The left half of a toy dinosaur's hollow head, 50,000 a year, closes against its partner on the mid-plane and holds everything in the head; positions are from the jaw's axis (x forward, z up). A neck plate offers 4 mm pegs at (−17, 17), (−5, 34) and (22, 16), from 2 to 7.5 mm off the mid-plane; the jaw, 17 g, has a 6.25 mm hole in a side wall that lies 22 to 23.9 mm out there, and when open must rest by its flat rear edge, level with the axis and 11 to 21 mm behind it. A sensor with a 24 × 8 mm nose has a 4 mm side peg at (78, 12.6), from 12.7 to 17.7 mm; an eye of 19.5 × 10 mm at (17, 32), tilted −21°, is held by a bracket that seats 19.5 mm off the mid-plane, on 2.6 mm tapping screws 15.5 mm either side; and outer armour has 3 mm pegs at (−10.5, 25), (37, 17) and (11, 16.5) on a flat cheek 28.5 mm out.

Everything meets this piece along one direction, across the head, so posts, pins and sockets all draw that way. It is an ABS injection moulding: a vault from the seam to the flat cheek, with a wall of about 1.8 mm.

Posts with six-sided sockets reach in to the neck plate and the sensor. The jaw turns on a hollow 6 mm pin with a shoulder at 24.2 mm, and the pin passes right through the jaw's wall. A second pin of 5.5 mm sits 15.5 mm behind the axis with its underside at axis height, where the open jaw's edge comes to rest.

Two 6 mm bosses with 2 mm pilot holes take the eye's screws, and the eye's opening is flared outside. The mouth and the sensor's slot are open at the seam, so the mould halves shut on each other there. Five upper teeth are part of the cheek, 3.5 mm thick and cored from behind.

The part in build123d (millimetres):

```python
"""Left head half, with its origin on the jaw's axis: X forward, Y up, Z across toward the dinosaur's right.

The outlines are drawn in the side view, x forward from the hip and height above the floor. The right half is built first, then mirrored.
"""

import cmath
import math
from build123d import *

WALL = 1.8
DRAFT = 1.5
PIVOT_DRAFT = 0.55
LAND, SEAT_TAPER = 1.6, 0.012  # the straight length of a seat, and its draft beyond that
PEG = 4
SMALL_PEG = 3
S = "smooth"  # marks a point that an outline curves through; a number in its place is a corner's radius
PILOT = 2
SCREW_BOSS = 6
JAW_PIVOT = (135, 219)
JAW_D = 6
HEAD_W = 28.5
JAW_W = 24.2
BODY_POSTS = [(56, 203), (54, 142), (-30, 168)]
NECK_POSTS = [(118, 236), (130, 253), (157, 235)]
NECK_WEB = 4
POST_D = 7.4
SKULL = [((226, 198), (222.8, 198)), ((226.6, 221), (223.5, 220)), ((224, 238), (221, 235)), ((214, 251.5), (213, 245)), ((203, 255.3), (203, 248)), ((191, 256.2), (191, 249.4)), ((182, 257), (180, 250.4)),
         ((174.5, 264.6), (172, 255.8)), ((167.8, 266.4), (164.3, 257.4)), ((162.2, 271.8), (158.6, 262.4)), ((155.6, 272.8), (151.8, 262.4)), ((149, 276.5), (146, 265.6)), ((141, 275.4), (139.6, 264.2)), ((132, 274.2), (133, 263.4)),
         ((119, 266), (122.5, 256)), ((110, 253), (113.5, 247)), ((104, 239), (107, 237.5)), ((98, 225), (101, 223.5))]
SKULL_BLEND = 2.2
TEETH = [(176, 216.6), (185, 214), (194.5, 212.5), (204, 211), (213.2, 209.7)]
TOOTH_WIDTH, TOOTH_HEIGHT, TOOTH_T = 6.6, 7.4, 3.5
CHEEK = [(96, 252), (108, 239, 2), (108.5, 232, S), (111.5, 227, 2), (114, 220, S), (117, 213, S), (122, 205, S), (129.5, 201, S), (138.5, 200, S), (147.5, 202, S), (152.5, 207, S), (154.5, 214, S), (157.5, 220.5, S),
         (163.5, 222.5, S), (169.5, 220.3, S), *(p for x, z in TEETH for p in ((x - TOOTH_WIDTH / 2, z + 0.6, 0.7), (x - 0.4, z - TOOTH_HEIGHT, 0.7), (x + TOOTH_WIDTH / 2, z - 0.3, 0.7))), (232, 208.4), (232, 285), (96, 285)]
EYE = (152, 251)
EYE_SIZE = (19.5, 10)
EYE_TURN = -21
EYE_SCREWS = 15.5
EYE_FLARE = 1.6
EYE_SUPPORT_W = 19.5
NOSTRIL, NOSTRIL_SIZE, NOSTRIL_TURN, NOSTRIL_DEPTH = (209, 237.5), (13.5, 7.8), -35, 1.6
JAW_STOP_D = 5.5
JAW_STOP = (119.5, JAW_PIVOT[1] + JAW_STOP_D / 2)
MASK_PEGS = [(124.5, 244), (172, 236), (146, 235.5)]
SENSOR = (213, 231.6)
SENSOR_SIZE = (24, 8)
SENSOR_BOX = (25, 16)


def polar(at, length, angle):
    return at[0] + length * math.cos(math.radians(angle)), at[1] + length * math.sin(math.radians(angle))


def laid(outline, at, turn=0):
    """An outline drawn about the origin, turned and set at a place."""
    return [(*polar(polar(at, p[0], turn), p[1], turn + 90), *p[2:]) for p in outline]


def oblong(at, length, width, turn=0, radius=0.5):
    return laid([(a * length / 2, b * width / 2, radius) for a, b in ((-1, -1), (1, -1), (1, 1), (-1, 1))], at, turn)


def hexagon(at, flats, turn=0):
    return [(*polar(at, flats / math.sqrt(3), turn + 60 * k), 0.3) for k in range(6)]


def oval(at, size, turn=0):
    return laid([(size[0] / 2 * math.cos(k * math.pi / 6), size[1] / 2 * math.sin(k * math.pi / 6), S) for k in range(12)], at, turn)


def around(items):
    return zip(items[-1:] + items[:-1], items, items[1:] + items[:1])


def mitre(a, b, c):
    """The way that corner b moves when both its edges move 1 to the left."""
    n, m = 1j * (b - a) / abs(b - a), 1j * (c - b) / abs(c - b)
    return (n + m) / (1 + (n / m).real)


def corners(outline):
    """The outline's corners, anticlockwise, each with the radius that its edges have room for; inside corners count negative."""
    if sum(a[0] * b[1] - a[1] * b[0] for a, b, _ in around(outline)) < 0:
        outline = outline[::-1]
    points, wanted = [complex(*p[:2]) for p in outline], [p[2] if len(p) > 2 else 0.8 for p in outline]
    bend = lambda a, b, c: cmath.phase((c - b) / (b - a))
    reach = lambda a, b, c: min(abs(b - a), abs(c - b)) / 2
    points = [b - (r == S) * mitre(a, b, c) * reach(a, b, c) * math.tan(bend(a, b, c) / 4) for (a, b, c), r in zip(around(points), wanted)]
    return [(three[1], math.copysign(min(500 if r == S else r, reach(*three) / math.tan(abs(bend(*three)) / 2)), bend(*three))) for three, r in zip(around(points), wanted) if abs(bend(*three)) > 0.002]


def contour(outline, level, inset=0):
    """The outline as lines and arcs at a level."""
    rows, arcs, edges = corners(outline), [], []
    spot = lambda p: (p.real, p.imag, level)
    for (a, _), (b, r), (c, _) in around(rows):
        u, v, sign = (b - a) / abs(b - a), (c - b) / abs(c - b), math.copysign(1, r)
        radius, half, b = max(sign * (r - inset), 0.1), abs(cmath.phase(v / u)) / 2, b + inset * mitre(a, b, c)
        arcs.append((b - u * radius * math.tan(half), b + (v - u) / abs(v - u) * radius * (1 / math.cos(half) - 1), b + v * radius * math.tan(half)))
    for _, arc, following in around(arcs):
        edges.append(Edge.make_three_point_arc(*map(spot, arc)))
        if abs(following[0] - arc[2]) > 1e-6:
            edges.append(Edge.make_line(spot(arc[2]), spot(following[0])))
    return Wire(edges, sequenced=True)


def tapers(foot, top, mid, edge, draft):
    """Levels and insets of a drafted feature that is widest at mid, or else at its foot, and has its top edge broken."""
    mid, slope = foot if mid is None else mid, math.tan(math.radians(draft))
    shoulder = top - math.copysign(edge, top - foot)
    levels = [foot, *[mid] * ((mid - foot) * (shoulder - mid) > 1e-6), shoulder]
    return [(z, abs(z - mid) * slope) for z in levels] + [(top, abs(shoulder - mid) * slope + 0.8 * edge)] * bool(edge)


def pad(outline, foot, top, mid=None, edge=0, draft=DRAFT, inset=0):
    """An outline extruded with draft."""
    return Solid.make_loft([contour(outline, z, inset + d) for z, d in tapers(foot, top, mid, edge, draft)], ruled=True)


def turned(at, profile):
    """A profile of radii and levels, revolved about a place."""
    face = Face(Wire.make_polygon([(at[0] + r, at[1], z) for r, z in profile]))
    return Solid.revolve(face, 360, Axis((*at, 0), (0, 0, 1)))


def boss(at, d, foot, top, mid=None, edge=0, draft=DRAFT):
    return turned(at, [(0, foot), *((d / 2 - inset, z) for z, inset in tapers(foot, top, mid, edge, draft)), (0, top)])


def seat_profile(r, mouth, end):
    """Radii and levels of a peg or its hole: straight over the land, drafted beyond."""
    beyond = abs(end - mouth) - LAND
    return [(r, mouth), (r, end)] if beyond < 1 else [(r, mouth), (r, mouth + math.copysign(LAND, end - mouth)), (r - beyond * SEAT_TAPER, end)]


def socket(at, mouth, floor, d=PEG):
    """The six-sided hole for a peg: its flats bite into the peg as a knurl would, and spare the boss."""
    return Solid.make_loft([contour(hexagon(at, 2 * r), z) for r, z in seat_profile(d / 2, mouth, floor)], ruled=True)


def pilot(at, mouth, floor):
    """The hole for a tapping screw."""
    return turned(at, [(0, mouth), *seat_profile(PILOT / 2, mouth, floor), (0, floor)])


def journal(at, d, foot, neck, beyond=0, edge=0):
    """A pivot pin, or its bore: d across at its neck, and drafted all the way from its foot."""
    return boss(at, d + 2 * abs(neck - foot) * math.tan(math.radians(PIVOT_DRAFT)), foot, neck + math.copysign(beyond, neck - foot), edge=edge, draft=PIVOT_DRAFT)


def own(at, turn=0):
    """The workplane that puts a piece's origin at a place of the side view."""
    return Plane(Location((*at, 0), turn).inverse())


def post_level(at):
    """How far off the mid-plane a post meets its plate: 2 mm for the head's posts on the neck plate."""
    return NECK_WEB / 2 if at in (BODY_POSTS[0], *NECK_POSTS) else WALL / 2


def skull(wall=0):
    """Half the head as a vault from the seam to the flat cheek; with a wall, the room inside."""
    sections = []
    for t in (0, 0.25, 0.5, 0.75, 1):
        level = t * (HEAD_W - wall)
        rise = level / HEAD_W
        share, rate = 0.1 * rise + 0.9 * rise ** 2.3, (0.1 + 2.07 * rise ** 1.3) / HEAD_W
        row = [complex(*a) + (complex(*b) - complex(*a)) * share for a, b in SKULL]
        ways = [row[min(k + 1, len(row) - 1)] - row[max(k - 1, 0)] for k in range(len(row))]
        row = [p + 1j * way / abs(way) * wall * math.hypot(1, rate * math.dist(*pair)) for p, way, pair in zip(row, ways, SKULL)]
        points = [Vector(p.real, p.imag, level) for p in row]
        chin = Vector(points[-1].X, 190 - wall, level), Vector(points[0].X, 190 - wall, level)
        steps = [0]
        for a, b in zip(SKULL, SKULL[1:]):
            steps.append(steps[-1] + math.dist(a[0], b[0]))
        sections.append(Wire([Edge.make_spline(points, parameters=steps), *Wire.make_polygon([points[-1], *chin, points[0]], close=False).edges()]))
    vault = Solid.make_loft(sections)
    return vault if wall else vault.fillet(SKULL_BLEND, [vault.edges().group_by(Axis.Z)[-1].sort_by(SortBy.LENGTH)[-1]])


def cheek():
    return pad(CHEEK, -1, HEAD_W + 1, mid=HEAD_W + 1, draft=-2.5)


def sensor_opening():
    """The half slot in the snout for the sensor's nose."""
    x, z = SENSOR
    slot = pad(oblong((0, 0), SENSOR_SIZE[0] + 0.5, SENSOR_SIZE[1] + 0.5, radius=SENSOR_SIZE[1] / 2), 0, 11, draft=0)
    return slot.moved(Plane((x + 6, z, 0), x_dir=(0, 0, 1), z_dir=(1, 0, 0)).location)


def eye_screws():
    return [polar(EYE, way * EYE_SCREWS, EYE_TURN) for way in (1, -1)]


def make_right_head_half():
    back = HEAD_W - WALL
    sensor_w = SENSOR_BOX[0] / 2 + 0.2
    lip = [(170, 200), (170, 219.8), (186, 215.6), (218, 211), (218, 200)]
    eye, nostril = oval(EYE, EYE_SIZE, EYE_TURN), oval(NOSTRIL, NOSTRIL_SIZE, NOSTRIL_TURN)
    with BuildPart(own(JAW_PIVOT)) as part:
        add(skull())
        add(skull(WALL).cut(pad(lip, back + 1, HEAD_W - TOOTH_T)), mode=Mode.SUBTRACT)
        add(cheek(), mode=Mode.INTERSECT)
        add([boss(p, POST_D, back + 0.2, post_level(p), draft=0.6) for p in NECK_POSTS] + [boss(SENSOR, POST_D, back + 0.2, sensor_w)] + [boss(p, SCREW_BOSS, back + 0.2, EYE_SUPPORT_W) for p in eye_screws()]
            + [boss(p, SMALL_PEG + 3.2, back + 0.2, back - 4) for p in MASK_PEGS] + [pad(nostril, back + 0.2, back - NOSTRIL_DEPTH + 0.4, draft=20, inset=-0.8)])
        add([boss(JAW_PIVOT, JAW_D + 4, back + 0.2, JAW_W), journal(JAW_PIVOT, JAW_D, back, JAW_W - 1, 3.5, edge=0.5), journal(JAW_STOP, JAW_STOP_D, back + 0.2, JAW_W, 4, edge=0.5)])
        add([socket(p, post_level(p), back) for p in NECK_POSTS] + [socket(SENSOR, sensor_w, back - 0.6), boss(JAW_PIVOT, JAW_D - 2.4, JAW_W - 4.6, back), boss(JAW_STOP, JAW_STOP_D - 3, JAW_W - 4.1, back)] + [pilot(p, EYE_SUPPORT_W, back) for p in eye_screws()]
            + [socket(p, HEAD_W, back - 2.6, SMALL_PEG) for p in MASK_PEGS], mode=Mode.SUBTRACT)
        add([pad(eye, back - 0.1, HEAD_W + 0.1, draft=-3, inset=-0.1), pad(eye, HEAD_W + 0.1, HEAD_W - 1.1, draft=55, inset=-EYE_FLARE), pad(nostril, HEAD_W + 0.1, HEAD_W - NOSTRIL_DEPTH, draft=35), sensor_opening()], mode=Mode.SUBTRACT)
        add([pad([(x - 1.6, z - 0.2, 0.3), (x - 0.3, z - 3.4, 0.3), (x + 1.4, z - 0.6, 0.3)], HEAD_W - TOOTH_T - 0.1, back) for x, z in TEETH], mode=Mode.SUBTRACT)
    return part.part


part = make_right_head_half()

result = mirror(part, Plane.XY)
```
